This is the middle of a double air coupler and carries a socket at each end; 20,000 are needed a year. Measured from its mid-plane, each way alike, a barrel with an M11 x 0.75 thread bears at 8 mm and is held up to 15 mm. Its tail carries a 7 x 1 O-ring that must be pressed there. A valve head of 7.6 mm diameter moves between 8.1 and 4.2 mm, with at least 15 mm² left for air round it. One spring, which widens to 12.9 mm, bears at 15 mm. A second, 13 to 14 mm across, bears at 17.8 mm. A sliding sleeve with a 14.3 mm bore has its rear face at 17.5 mm and must stop after about 3.6 mm. The body takes 35 bar of damp air, 140 bar in proof, and a 330 N pull at either end.

Both ends are alike and the piece needs something to hold it by, so I saw it from drawn 17 mm hexagon bar in free-cutting brass and run one turning program on each end.

The 14 mm neck runs inside the sleeve with 0.15 mm a side. A 35° cone at its foot stops the sleeve's edge after 3.6 mm. The inner spring sits in a well of 13.1 mm, which leaves 0.2 mm of play when it widens. I don't chamfer the well, because the neck's rim has only 0.3 mm of flat left to seat the outer spring.

The thread runs into an undercut 11.2 mm across and 1.5 mm wide, so the barrel can bear squarely on the ledge. The ledge's 7.8 mm bore clears the valve head and still reaches past the middle of the O-ring. Behind it the chamber opens to 9.4 mm, which leaves 24 mm² round the head. Its wall is 3.8 mm at the flats, ample for 140 bar.

CAD program (FreeCAD, mm):

```python
"""Body."""

import FreeCAD as App
import Part
from FreeCAD import Vector
from math import cos, radians, sin, tan

BREAK = 0.15  # broken edges
HEX_AF, CORNER_D = 17, 19.2
CONE_AT, CONE_ANGLE = 14, 35
NECK_D, NECK_FILLET = 14, 0.4
NECK_AT, WELL_D, WELL_AT = 17.8, 13.1, 15  # the neck ends under the sleeve, in a well for the inner spring; its rim seats the outer one
THREAD_D = 11
UNDERCUT_D, UNDERCUT_W = 11.2, 1.5
LEDGE_AT, LEDGE_BORE, LEDGE_T, CHAMBER_D = 8, 7.8, 0.3, 9.4  # the barrel is screwed down on this ledge
CHAMBER_AT = LEDGE_AT - LEDGE_T - (CHAMBER_D - LEDGE_BORE) / 2
CORNER_AT = CONE_AT - (CORNER_D - NECK_D) / 2 * tan(radians(CONE_ANGLE))


def turn(*corners):
    """Turned shape, symmetric about z = 0, from the corners of its upper half as (diameter, z)."""
    upper = [Vector(d / 2, 0, z) for d, z in corners]
    lower = [Vector(p.x, 0, -p.z) for p in reversed(upper)]
    points = lower + upper
    face = Part.Face(Part.makePolygon(points + [points[0]]))
    return face.revolve(Vector(0, 0, 0), Vector(0, 0, 1), 360)


turned = turn((CORNER_D, CORNER_AT), (NECK_D, CONE_AT), (NECK_D, NECK_AT - BREAK), (NECK_D - 2 * BREAK, NECK_AT), (0, NECK_AT))
neck_roots = [e for e in turned.Edges if abs(abs(e.CenterOfMass.z) - CONE_AT) < 1e-4]
turned = turned.makeFillet(NECK_FILLET, neck_roots)

# Valve chamber, ledge, undercut, thread and spring well
bore = turn(
    (CHAMBER_D, CHAMBER_AT), (LEDGE_BORE, LEDGE_AT - LEDGE_T), (LEDGE_BORE, LEDGE_AT),
    (UNDERCUT_D, LEDGE_AT), (UNDERCUT_D, LEDGE_AT + UNDERCUT_W), (THREAD_D, LEDGE_AT + UNDERCUT_W), (THREAD_D, WELL_AT),
    (WELL_D, WELL_AT), (WELL_D, NECK_AT), (0, NECK_AT),
)

hex_r = HEX_AF / cos(radians(30)) / 2
hex_points = [Vector(hex_r * cos(radians(60 * i)), hex_r * sin(radians(60 * i)), -NECK_AT) for i in range(6)]
hexagon = Part.Face(Part.makePolygon(hex_points + [hex_points[0]])).extrude(Vector(0, 0, 2 * NECK_AT))

body = hexagon.common(turned).cut(bore)

result = body
Part.show(result)
```
